To vent a vacuum pump, the user opens a small screw by about one turn with bare or gloved fingers, and closes it again against an O-ring. The grip for this goes on the screw's stem for good: a knurled end 7 mm across and 6.5 mm long above a 12 mm shoulder, which stands 10.5 mm off the pump's wall. It lives indoors at up to 60 °C, and 1,500 are fitted a year.

Fingers need diameter and something to push against, so the knob is 27 mm across with eight lobes, 1.6 mm deep, whose edges are rounded by 2 mm. Moulded PA6 is tough enough to be pressed onto a knurl and feels cooler than metal on a warm pump.

The bore is 6.9 mm for the 7 mm knurl. The 0.1 mm interference lets the teeth bite, so no screw or glue is needed. It is 7 mm deep, 0.5 mm more than the knurl, so the hub lands on the stem's 12 mm shoulder first.

A solid knob would sink and cool slowly. It is therefore hollow from below, with a 2.5 mm roof, a hub of about the same wall, and a rim from 2 mm in the valleys to 3.6 mm at the lobes. The outside narrows by 0.2 mm in radius over its 9.5 mm height, and the hollow tapers too, so both leave the mould freely.

The part in FreeCAD (millimetres):

```python
"""Vent knob."""

import math

import FreeCAD as App
import Part
from FreeCAD import Vector

STEM_D = 12
KNOB_D = 27
KNOB_H = 9.5
LOBES = 8
LOBE_DEPTH = 1.6
KNURL_D = 7
KNURL_L = 6.5
KNOB_WALL = 2.5
TIGHT = 0.1


def lobes(z, draft):
    """The knob's outline at height z: a circle with round scallops and rounded corners."""
    outer = KNOB_D / 2 - draft
    scallop = 6 + draft
    distance = KNOB_D / 2 - LOBE_DEPTH + 6
    corner = 2

    def polar(r, angle):
        return Vector(r * math.cos(angle), r * math.sin(angle), z)

    # angle from the middle of a scallop to the centres of its corner arcs
    a = math.acos(
        ((outer - corner) ** 2 + distance**2 - (scallop + corner) ** 2)
        / (2 * (outer - corner) * distance)
    )
    edges = []
    for i in range(LOBES):
        mid = (2 * i + 1) * math.pi / LOBES
        centre = polar(distance, mid)
        c1 = polar(outer - corner, mid - a)
        c2 = polar(outer - corner, mid + a)
        p1 = polar(outer, mid - a)
        p2 = centre + (c1 - centre) * (scallop / (scallop + corner))
        p3 = centre + (c2 - centre) * (scallop / (scallop + corner))
        p4 = polar(outer, mid + a)
        p5 = polar(outer, mid + 2 * math.pi / LOBES - a)
        m1 = c1 + ((p1 - c1) + (p2 - c1)).normalize() * corner
        m2 = c2 + ((p3 - c2) + (p4 - c2)).normalize() * corner
        edges += [
            Part.Arc(p1, m1, p2).toShape(),
            Part.Arc(p2, polar(distance - scallop, mid), p3).toShape(),
            Part.Arc(p3, m2, p4).toShape(),
            Part.Arc(p4, polar(outer, mid + math.pi / LOBES), p5).toShape(),
        ]
    return Part.Wire(edges)


knob = Part.makeLoft([lobes(0, 0), lobes(KNOB_H, 0.2)], True, True)

# bevel around the top
base = Vector(0, 0, KNOB_H - 1.5)
bevel = Part.makeCylinder(KNOB_D / 2, 1.5, base).cut(
    Part.makeCone(KNOB_D / 2, KNOB_D / 2 - 2.3, 1.5, base)
)
knob = knob.cut(bevel)

# hollow between the rim and the hub
rim = KNOB_D / 2 - LOBE_DEPTH - KNOB_WALL + 0.5
depth = KNOB_H - KNOB_WALL
hollow = Part.makeCone(rim, rim - 0.2, depth).cut(
    Part.makeCone(STEM_D / 2, STEM_D / 2 + 0.2, depth)
)
hollow = hollow.makeFillet(0.8, [e for e in hollow.Edges if e.CenterOfMass.z > depth - 0.01])
knob = knob.cut(hollow)

knob = knob.cut(Part.makeCylinder((KNURL_D - TIGHT) / 2, KNURL_L + 0.5))

result = knob
Part.show(result)
```
